Twenty a year of the piece that holds a hub motor's stator on its fixed axle, inside a robot's wheel.

Measure from the axle's flange face, outward positive. The flange is 44 mm in diameter, reaches back to −5, and has four M4 threads on a 34 mm circle. A collar of 22.97 mm stands out of it for centring. The stator is a bonded stack of 62 mm bore, from −15.5 to +8.5. Its end windings leave a bore of 70 mm beyond the stack.

The lead terminal fills part of the stator's bore up to −5.5, between radii 25 and 30.3. A bearing boss of 48 mm diameter turns inside the stator from +5 outward, and a cover disc turns at +14. Peak motor torque is 12 N m. The space is closed and dry, and the stator must run true to a 0.5 mm air gap.

The stator has to be centred on the axle with a turning boss inside it and a terminal behind it. That makes a thin cup with a web, turned from 6061 bar.

The web is 4 mm thick and bored 23 mm for the collar. Its four M4 screws are countersunk, because the boss turns only 1 mm beyond the web. The 54 mm bore clears that boss by 3 mm all round and slips over the 44 mm flange.

Outside, a 61.96 mm seat runs from −5, just short of the terminal, to +8.5. A 66 mm shoulder, 2 mm thick, gives the stack its axial place and stays inside the windings. The bond is about 13 mm long. At 12 N m it carries 12 / 0.031 = 387 N over some 2,500 mm², or 0.15 MPa, so holding only part of the stack is enough.

CAD program (build123d, mm):

```python
"""Stator cup. z runs outward along the axle from the robot's middle plane; the axle's flange face is at z = 204."""

import math
from build123d import *

WHEEL_MID = 200.5
AXLE_COLLAR_D = 23
AXLE_FLANGE_S = 199
CUP_WEB_S = 204
CUP_WEB_T = 4
CUP_PCD = 34
HUB_STATOR_BORE = 62
HUB_STACK = 24
THREAD = {3: (0.5, 2.5, 3.4), 4: (0.7, 3.3, 4.5), 5: (0.8, 4.2, 5.5), 6: (1, 5, 6.6), 8: (1.25, 6.8, 9)}
SUNK_HEAD = {3: (6.72, 1.86, 2), 4: (8.96, 2.48, 2.5), 6: (13.44, 3.72, 4)}
DOWN = (0, 0, -1)


def polar(r, angle):
    return (r * math.cos(math.radians(angle)), r * math.sin(math.radians(angle)))


def bolt_circle(pcd, count, start=0):
    return [polar(pcd / 2, start + k * 360 / count) for k in range(count)]


def turn_at(a, b, c):
    """The unit ways into and out of corner b, and the angle turned there, positive to the right."""
    into, out = (Vector(b) - Vector(a)).normalized(), (Vector(c) - Vector(b)).normalized()
    return into, out, math.atan2(-into.cross(out).Z, into.dot(out))


def outline(corners):
    """A flat face within corners (x, y) or (x, y, radius)."""
    runs = []
    for k, corner in enumerate(corners):
        at, r = Vector(corner[:2]), corner[2] if len(corner) > 2 else 0
        into, out, angle = turn_at(corners[k - 1][:2], corner[:2], corners[(k + 1) % len(corners)][:2])
        leg = r * math.tan(abs(angle) / 2)
        runs.append((at - into * leg, at + (out - into).normalized() * r * (1 / math.cos(angle / 2) - 1), at + out * leg) if leg else (at,))
    edges = []
    for before, run in zip([runs[-1], *runs], runs):
        edges.append(Edge.make_line(before[-1], run[0]))
        if len(run) == 3:
            edges.append(Edge.make_three_point_arc(*run))
    face = Face(Wire(edges))
    return face if face.normal_at().Z > 0 else -face


def turned(profile):
    """A solid of revolution about z from corners (diameter, z) or (diameter, z, radius)."""
    return Solid.revolve(Plane.XZ * outline([(d / 2, *rest) for d, *rest in profile]), 360, Axis.Z)


def on_z(points, z):
    return [(x, y, z) for x, y in points]


def drilled(points, way, d, depth, sink=0, ream=False):
    """Plain holes from points on a face; sink: for a countersunk screw of that size."""
    return [dict(at=p, way=way, d=d, depth=depth, sink=SUNK_HEAD[sink][0] if sink else 0, ream=ream, tap=0) for p in points]


def cleared(points, way, m, depth, sunk=False):
    return drilled(points, way, THREAD[m][2], depth, m if sunk else 0)


def hole_solid(h):
    """The room that a hole takes, with its thread, countersink and drill point."""
    steps = [(h["tap"], 0), (h["tap"], h["thread"]), (h["d"], h["thread"])] if h["tap"] else [(h["d"], 0)]
    if h["sink"]:
        steps = [(h["sink"], 0), (h["d"], (h["sink"] - h["d"]) / 2)]
    point = h["d"] / 2 / math.tan(math.radians(59))
    return Plane(h["at"], z_dir=h["way"]) * turned([(0, -0.5), (steps[0][0], -0.5), *steps, (h["d"], h["depth"]), (0, h["depth"] + point)])


def cut_holes(holes):
    for h in holes:
        add(hole_solid(h), mode=Mode.SUBTRACT)


CUP_BOLTS = bolt_circle(CUP_PCD, 4, 45)
STACK_OUT = WHEEL_MID + HUB_STACK / 2
CUP_IN, CUP_OUT, CUP_BORE = AXLE_FLANGE_S, STACK_OUT + 2, HUB_STATOR_BORE - 8
CUP_OUTSIDE = [(HUB_STATOR_BORE - 1, CUP_IN), (HUB_STATOR_BORE - 0.04, CUP_IN + 0.48), (HUB_STATOR_BORE - 0.04, STACK_OUT), (HUB_STATOR_BORE + 4, STACK_OUT),
    (HUB_STATOR_BORE + 4, CUP_OUT)]
CUP_INSIDE = [(CUP_BORE, CUP_IN), (CUP_BORE, CUP_WEB_S), (AXLE_COLLAR_D + 1, CUP_WEB_S), (AXLE_COLLAR_D, CUP_WEB_S + 0.5),
    (AXLE_COLLAR_D, CUP_WEB_S + CUP_WEB_T), (CUP_BORE, CUP_WEB_S + CUP_WEB_T), (CUP_BORE, CUP_OUT)]
CUP_HOLES = cleared(on_z(CUP_BOLTS, CUP_WEB_S + CUP_WEB_T), DOWN, 4, CUP_WEB_T + 1, sunk=True)
outside = CUP_OUTSIDE
inside = CUP_INSIDE
holes = CUP_HOLES

with BuildPart() as piece:
    add(turned(outside + inside[::-1]))
    cut_holes(holes)

result = piece.part
```
